The power board of a mobile robot is wider than the steel shelf that it sits on. It needs a carrier between the two. Take the shelf's centre as origin, x to the right and y ahead.

- Shelf: flat from x -52 to 52 and bent down beyond, with M4 threads at x ±44, y 0. Four nuts, 11 mm across and 4 mm high, stand up from it at x ±32, y ±22.
- Board: 190 x 70 mm, its centre at x 15, y 11, on eight press-in standoffs 10 mm high. From the board's centre these are at (±90.5, ±30.5), (±53, 30.5), (-62, -30.5) and (40, -30.5).
- Plugs are pushed in from above: allow 50 N anywhere, also where the board overhangs.
- Fuses and plugs must stay reachable from above.
- Space is free for 7 mm round the board.
- 800 a year, indoors.

Board and shelf are parallel, so a flat plate does the job with no bends. I laser-cut it from 2 mm 5052 sheet, soft enough for standoffs to clinch into. It measures 194 x 74 mm, 2 mm more than the board all round, and lies directly on the shelf.

The right end overhangs the shelf's flat by 60 mm. A 50 N push at the board's edge gives 2.9 N m there. Over 74 x 2 mm, with a section modulus of 49 mm³, that is about 60 MPa and 0.9 mm of deflection, so plugs can be pushed home without support.

The four nuts would hold the plate up, so each gets a 13 mm clearance. The rear two break through the edge as open notches. Eight 4.2 mm holes take the standoffs, drilled because their fit decides how well they clinch. Two 4.8 mm holes let the M4 screws find the shelf's threads.

CAD program (FreeCAD, mm):

```python
"""Power tray. It lies on the steel shelf, where fuses and plugs are reached from above once the robot's rear cover is off.

The origin is the robot's centre: the shelf's centre is at x 0, y -205, and z = 0 is the shelf's top.
"""

import FreeCAD as App
import Part
from FreeCAD import Vector


def corners(x, y, centre=(0, 0)):
    return [(centre[0] + i * x, centre[1] + j * y) for j in (1, -1) for i in (1, -1)]


def pair(x, y):
    return [(x, y), (-x, y)]


def shifted(points, centre):
    return [(x + centre[0], y + centre[1]) for x, y in points]


CLINCH_NUTS = {4: (5.4, 7.9, 2), 6: (8.7, 11, 4)}  # hole, body and height
CASTOR_Y = 205
CASTOR_SCREWS = corners(32, 22)
BRACKET_T = 2
STANDOFF_HOLE = 4.2
POWER_AT, POWER_BOARD, POWER_SCREWS, POWER_TRAY_SCREWS = (15, -194), (190, 70), corners(90.5, 30.5) + pair(53, 30.5) + [(-62, -30.5), (40, -30.5)], pair(44, -CASTOR_Y)


def circles(d, points):
    return [Part.makeCylinder(d / 2, BRACKET_T + 2, Vector(x, y, -1)) for x, y in points]


length, width = POWER_BOARD[0] + 4, POWER_BOARD[1] + 4
part = Part.makeBox(length, width, BRACKET_T, Vector(POWER_AT[0] - length / 2, POWER_AT[1] - width / 2, 0))
part = part.makeFillet(4, [e for e in part.Edges if e.BoundBox.ZLength > BRACKET_T / 2])

holes = circles(STANDOFF_HOLE, shifted(POWER_SCREWS, POWER_AT))
holes += circles(4.8, POWER_TRAY_SCREWS)
holes += circles(CLINCH_NUTS[6][1] + 2, shifted(CASTOR_SCREWS, (0, -CASTOR_Y)))
part = part.cut(Part.makeCompound(holes)).removeSplitter()

result = part
Part.show(result)
```
